Nine steel balls, 7.938 mm across, roll on a 38.5 mm pitch circle and must be kept evenly apart. Two of these parts do it, one from each side, meeting face to face in the plane of the ball row and joined for good once the balls are in. The space between the bearing's rings runs from 33 mm to 43.5 mm in diameter, and the seals begin 6.3 mm from that plane on each side. The pair is guided by the balls alone, goes round at about 200 rpm in grease at up to 100 °C, and carries only the balls' small pushes. With two in each bearing, 200,000 are needed a year.

The loads are small and the number is large, so this is a pressing of 0.6 mm DC01 strip. Both halves are the same, and one set of tools makes them.

The ring runs from 34.5 to 42.5 mm in diameter, 0.75 mm clear of the inner ring and 0.5 mm clear of the outer. Nine domed pockets have a radius of 4.12 mm, which gives each ball 0.15 mm all round. The domes rise 4.7 mm from the joint and stay 1.6 mm short of the seals.

Between the pockets the strip lies flat, with a 1.3 mm hole for a 1.2 mm rivet. The pockets' bends start 1.2 mm from the hole's centre, just enough for a rivet head 2.1 mm across to sit flat. The bend radius there is 1 mm; above about 1.2 mm the head would ride up on the bend.

CAD program (OpenSCAD, mm):

```openscad
// Cage half.

$fn = 96;

BALLS = 9;
BALL_D = 7.938;
PITCH_D = 38.5;
CAGE_T = 0.6;
CAGE_W = 4;
CAGE_BEND = 1;
POCKET_R = BALL_D / 2 + 0.15;
RIVET_D = 1.2;
RIVET_HOLE = RIVET_D + 0.1;
DOME_FN = 48;
DOME_STEPS = 10;
BEND_STEPS = 5;
eps = 0.05;

// The bends of both faces share one centre, at (FOOT_R, BEND_Z) in a dome's half section.
BEND_Z = CAGE_T + CAGE_BEND;
BEND_A = asin(BEND_Z / (POCKET_R + BEND_Z));
FOOT_R = (POCKET_R + BEND_Z) * cos(BEND_A);

// Places children on the pitch circle, one per ball.
module around(start = 0) {
    for (i = [0 : BALLS - 1])
        rotate([0, 0, start + i * 360 / BALLS])
            translate([PITCH_D / 2, 0, 0])
                children();
}

// The half section of the surface `lift` above the inner face, from the top of a dome to its foot.
function dome_line(lift) =
    let (r = POCKET_R + lift, bend = BEND_Z - lift)
    concat(
        [for (i = [0 : DOME_STEPS])
            let (t = 90 + (BEND_A - 90) * i / DOME_STEPS)
            [r * cos(t), r * sin(t)]],
        [for (i = [1 : BEND_STEPS - 1])
            let (t = 180 + BEND_A + (90 - BEND_A) * i / BEND_STEPS)
            [FOOT_R + bend * cos(t), BEND_Z + bend * sin(t)]],
        [[FOOT_R, lift], [FOOT_R + eps, lift]]
    );

// The sheet over one ball, trimmed to a strip a little wider than the cage.
module dome() {
    inner = dome_line(0);
    intersection() {
        rotate_extrude($fn = DOME_FN)
            polygon(concat(
                dome_line(CAGE_T),
                [for (i = [len(inner) - 1 : -1 : 0]) inner[i]]
            ));
        translate([-CAGE_W / 2 - 1.5, -BALL_D, -1])
            cube([CAGE_W + 2, 2 * BALL_D, BALL_D]);
    }
}

// The flat sheet between the domes, with the rivet holes.
module flats() {
    linear_extrude(CAGE_T)
        difference() {
            circle(d = PITCH_D + CAGE_W + 2);
            circle(d = PITCH_D - CAGE_W - 2);
            around()
                circle(r = FOOT_R, $fn = DOME_FN);
            around(180 / BALLS)
                circle(d = RIVET_HOLE, $fn = 32);
        }
}

module ring() {
    translate([0, 0, -1])
        linear_extrude(BALL_D)
            difference() {
                circle(d = PITCH_D + CAGE_W, $fn = 144);
                circle(d = PITCH_D - CAGE_W, $fn = 144);
            }
}

intersection() {
    union() {
        flats();
        around()
            dome();
    }
    ring();
}
```
